A lifting frame hangs on links, and each upper link's end turns on a 25 mm pin held by two ears; design one ear, 480 a year. The pin's axis is 47 mm in front of an upright 6 mm steel wall, the link between the ears is 20 mm thick in a gap of 27, and circlips on the pin bear outside the ears. With braking and off-centre loads the link pulls or pushes with up to 10 kN, half of it on each ear, at up to 28 degrees above or below level.

Half the link's force, 5 kN, reaches the wall through this ear. Its worst tilt gives 2.3 kN across a 47 mm reach, about 110 N m at the foot. The wall is only 6 mm thick, so I spread that over a foot 100 mm high. The ear then tapers along tangents to a round end of 26 mm radius, which leaves 13.5 mm of steel round the bore.

It is laser-cut from 15 mm S355. The pin bears on it with 5,000 / (25 x 14), about 14 MPa, so it needs no bush; the turning happens in the link.

Welding pulls ears out of line, and a cut hole would then bind the pin. The 25 mm bore is therefore reamed together with its twin's after welding. Half-millimetre chamfers at both mouths lead the pin in.

The part in FreeCAD (millimetres):

```python
"""Frame lug, drawn flat: the pin's axis runs through the origin, the wall's face is at x = -47, and y points up."""

import math
import FreeCAD as App
import Part
from FreeCAD import Vector


def sin(degrees):
    return math.sin(math.radians(degrees))


def cos(degrees):
    return math.cos(math.radians(degrees))


LEAD_IN = 0.5  # chamfer at the mouth of a bore
HEEL_PIN = (-85, 42)
LUG_T = 15
BIG_PIN = 25
WELL_FRONT = -132


def pin_hole(at, d, t):
    """What a bore through a plate takes out, with a lead-in at both faces."""
    x, y = at
    r = d / 2
    low = Part.makeCone(r + LEAD_IN, r, LEAD_IN, Vector(x, y, 0))
    bore = Part.makeCylinder(r, t - 2 * LEAD_IN, Vector(x, y, LEAD_IN))
    high = Part.makeCone(r, r + LEAD_IN, LEAD_IN, Vector(x, y, t - LEAD_IN))
    return low.multiFuse([bore, high])


foot = WELL_FRONT - HEEL_PIN[0]
radius = 26
half = 50

way = math.degrees(math.atan2(half, abs(foot)) + math.acos(radius / math.hypot(foot, half)))
side = math.copysign(1, foot)

wall_top = Vector(foot, half, 0)
wall_bottom = Vector(foot, -half, 0)
round_bottom = Vector(side * radius * cos(way), -radius * sin(way), 0)
round_top = Vector(side * radius * cos(way), radius * sin(way), 0)
profile = Part.Wire([
    Part.LineSegment(wall_top, wall_bottom).toShape(),
    Part.LineSegment(wall_bottom, round_bottom).toShape(),
    Part.Arc(round_bottom, Vector(-side * radius, 0, 0), round_top).toShape(),
    Part.LineSegment(round_top, wall_top).toShape(),
])
cheek = Part.Face(profile).extrude(Vector(0, 0, LUG_T))
cheek = cheek.cut(pin_hole((0, 0), BIG_PIN, LUG_T))

result = cheek.removeSplitter()
Part.show(result)
```
